Each of a mine clearer's two lifting arms swings on one pivot pin. Measure inward from the outer boss's outside face:

- 0 to 55 mm: outer boss, bore 50.2 mm, face about 84 mm across
- 58 to 98 mm and 172 to 212 mm: the arm's two bushes, bore 50 mm
- 214 to 255 mm: inner boss, bore 50.2 mm, ending flush with the hull's inner wall

The arm swings through 40 degrees, slowly and often. The lift cylinder loads the pivot with 90 kN across the pin, shared by the two bushes. Mud and water reach the outside; the inside is dry and open to a spanner. The pin has to go in and come out from the outside, even after years in the field, and may stand out by 20 mm at most. Yearly need: 120.

With 45 kN on each bush and the bosses carrying at their middles, the pin bends to about 2.2 kN m. A 50 mm pin then sees 180 MPa, and the bushes bear 45,000 / (50 x 40) = 22.5 MPa. I turn it from 42CrMo4, which leaves a good margin for shocks, and zinc-plate it against the wet.

The shank is 49.92 mm in diameter and 255 mm long, so it ends flush with the inner wall. A short taper at that end finds its way through four bores in line. A 64 mm head, 10 mm thick, bears on the outer boss and stops the pin going through.

An M16 thread, 36 mm deep in the inner end, takes a bolt and washer from the dry side. The head has an M10 thread on its axis. A puller screwed in there draws a stuck pin outward, the only way it can go. Until then an M10 x 12 bolt plugs the thread against mud; with its 6.4 mm head the pin stands out by 16.4 mm.

The model, in CadQuery:

```python
"""Arm pin."""

import cadquery as cq

HEAVY = 10
TUB = 410
BAY = TUB - HEAVY  # from the machine's middle to the hull's inner wall
PIVOT_PIN = 50
BOSS_FACE = 655

radius, length = PIVOT_PIN / 2 - 0.04, BOSS_FACE - BAY

result = (
    cq.Workplane("XZ")
    .polyline([
        (0, -length), (radius - 2, -length), (radius, 4 - length), (radius, 0),
        (32, 0), (32, 6), (28, 10), (0, 10),
    ])
    .close()
    .revolve(360, (0, 0), (0, 1))
    .faces("<Z").workplane().hole(16, 36)
    .faces(">Z").workplane().hole(10, 20)
)
```
